A bench chiller gives off up to 470 W to room air of up to 28 °C through this pack, which sits on the condenser's copper tubes. The sheet-steel frame round it is 168 mm wide, 154 mm high and 59 mm deep inside, closed above and below only in its rear 14 mm, and a fan rated at 300 m³/h draws air from front to back through a 142 mm round opening in its rear wall. Twelve tubes cross the frame's width in two upright rows 21.65 mm apart, each row at 25 mm pitch, the rear one 34 mm from the frame's front, from 68.75 mm above mid-height downward, and the front one 12.5 mm lower; they are slid in at 7.94 mm diameter and then expanded to 8.15 mm; users vacuum dust off the front, and 2,000 packs are needed a year.

Air carries heat away poorly, so the pack has to offer far more surface than the tubes do. It has 68 fins of 43.3 x 154 mm. Less the tube holes that is 68 x 2 x 60.6 cm² = 0.82 m².

The fins are pressed from 0.15 mm aluminium 1050, which conducts well and is soft enough to draw collars from. Each of the 12 holes has a collar that reaches to the next fin. The collars set the 2.5 mm pitch and give the tube a long contact. Tubes expanded to 8.15 mm would only just fill a bore of that size, and the collars wouldn't grip. Their bore is therefore 8.05 mm: the tubes still slide in 0.11 mm loose, and expanding them stretches the collars by 0.1 mm.

The top and bottom edges are folded over to the next fin, so air cannot slip out there. The pack fills the frame's width and height, which leaves no easy way round it. Behind it 14 mm stay free, where air from the corners can turn towards the round fan opening.

The model, in FreeCAD:

```python
"""Fin pack, lying on its side: x points to the frame's rear, from 23.15 behind its front, y up from mid-height, z across its width from the first fin."""

import math
import FreeCAD as App
import Part
from FreeCAD import Vector

FRONT = 30
SHEET = 1.5
AIR_Z = 100
FRAME_X = FRONT + SHEET
FIN_T, FIN_PITCH, FINS, FIN_H, TUBE_PITCH = 0.15, 2.5, 68, 154, 25
ROW = TUBE_PITCH * math.cos(math.radians(30))
FIN_X = FRAME_X + 1.5 + ROW
TUBES = [(FIN_X + (-1) ** i * ROW / 2, AIR_Z + (5.5 - i) * TUBE_PITCH / 2) for i in range(12)]
HAIRPIN = (8.15, 0.775, TUBE_PITCH / 2)
BORE = HAIRPIN[0] - 0.1  # of the collars, which the tubes stretch as they are expanded


def holes(d, depth, *points):
    """Cylinders for round holes, up from z = 0."""
    return [Part.makeCylinder(d / 2, depth, Vector(x, y, 0)) for x, y in points]


tubes, length = [(x - FIN_X, z - AIR_Z) for x, z in TUBES], (FINS - 1) * FIN_PITCH + FIN_T

air = FIN_PITCH - FIN_T
gap = Part.makeBox(2 * ROW, FIN_H - 2 * FIN_T, air, Vector(-ROW, FIN_T - FIN_H / 2, 0))
gap = gap.cut(holes(BORE + 2 * FIN_T, air, *tubes))

pack = Part.makeBox(2 * ROW, FIN_H, length, Vector(-ROW, -FIN_H / 2, 0))
pack = pack.cut(holes(BORE, length, *tubes))
pack = pack.cut([gap.translated(Vector(0, 0, FIN_T + i * FIN_PITCH)) for i in range(FINS - 1)])

result = pack
Part.show(result)
```
